On each side of a 1.7 t electric chassis, a straight member low in the front frame carries the two pivots of the lower wishbone; 400 are needed a year. Measured from the front axle line, it fills the space between the faces of two 40 mm square cross tubes, 170 mm ahead and 335 mm behind, on their common centre height; a 40 mm square post stands on it 190 mm behind, and pairs of 8 mm pivot tabs wrap round it with their middles 88.5 and 161.5 mm both ahead and behind, holding a pivot axis 50 mm outboard of its centre and 20 mm below. In a full stop the two pivots, 125 mm ahead and behind, push sideways with 8.2 kN each in opposite directions and together 9 kN lengthwise, and the whole frame lives in rain and road salt.

The member is a plain beam between two welded ends, so I saw it from 40 x 40 x 2.5 mm S355 tube, which meets the cross tubes and the post flush. Its length is 170 + 335 = 505 mm, with square cuts.

Sideways bending decides the wall. Taken as resting freely on its ends, the tube reacts with (8.2 x 250 + 9 x 50)/505 = 4.95 kN at each. The moment at the rear pivot is at most 4.95 kN x 210 mm = 1,040 N m, and over 4,190 mm³ that makes 248 MPa; the 9 kN lengthwise add 25, against a yield of 355. The welded ends lower the bending.

Both ends are closed by their neighbours, so water that gets in must get out. One 6 mm hole, midway across the bottom wall, drains the tube and lets wax in after coating. There it lies on the neutral line of the sideways bending and costs hardly any strength.

Half way along the tube, though, a hole fails: it reaches from 79.5 to 85.5 mm behind the axle line, and the nearest pivot tab starts at 84.5 mm, so the tab covers 1 mm of it and the tab's weld closes the rest. I therefore put the hole 30 mm further forward on the same line, 52.5 mm behind the axle line, where its edge is 29 mm clear of that tab; in a tube welded in the other way round it lies at 112.5 mm, also clear of the tabs.

CAD program (build123d, mm):

```python
"""Lower longeron. The origin is the middle of the tube, 82.5 mm behind the front axle line; x runs aft, z up."""

import math
from build123d import *

LINER_Y = 332
LINER_T = 3
TUBE = 40
TUBE_WALL = 2.5
TUBE_R = 4
POST_Y = LINER_Y + LINER_T + TUBE / 2
BAY_Y = 190


def pin(d, start, way, length):
    return Solid.make_cylinder(d / 2, length, Plane(origin=start, z_dir=way))


def tube_corner(wall):
    return max(TUBE_R, wall + 1)


DOWN = (0, 0, -1)
VENT = 6
LOWER_LONGERON_L = POST_Y + BAY_Y - TUBE


def drains(*places):
    return [(VENT, x, DOWN) for x in places]


length = LOWER_LONGERON_L
height = TUBE
wall = TUBE_WALL
holes = drains(-30)  # forward of the middle, where a pivot tab and its weld would close it
mitres = None

with BuildPart() as p:
    with BuildSketch(Plane.YZ):
        RectangleRounded(TUBE, height, tube_corner(wall))
        RectangleRounded(TUBE - 2 * wall, height - 2 * wall, tube_corner(wall) - wall, mode=Mode.SUBTRACT)
    extrude(amount=length / 2 + (TUBE if mitres else 0), both=True)
    for way, angle in zip((-1, 1), mitres or ()):
        split(bisect_by=Plane(origin=(way * length / 2, 0, 0), z_dir=(-way, way * math.tan(math.radians(angle)), 0)))
    for d, x, way in holes:
        add(pin(d, (x, 0, 0), way, height), mode=Mode.SUBTRACT)

result = p.part
```
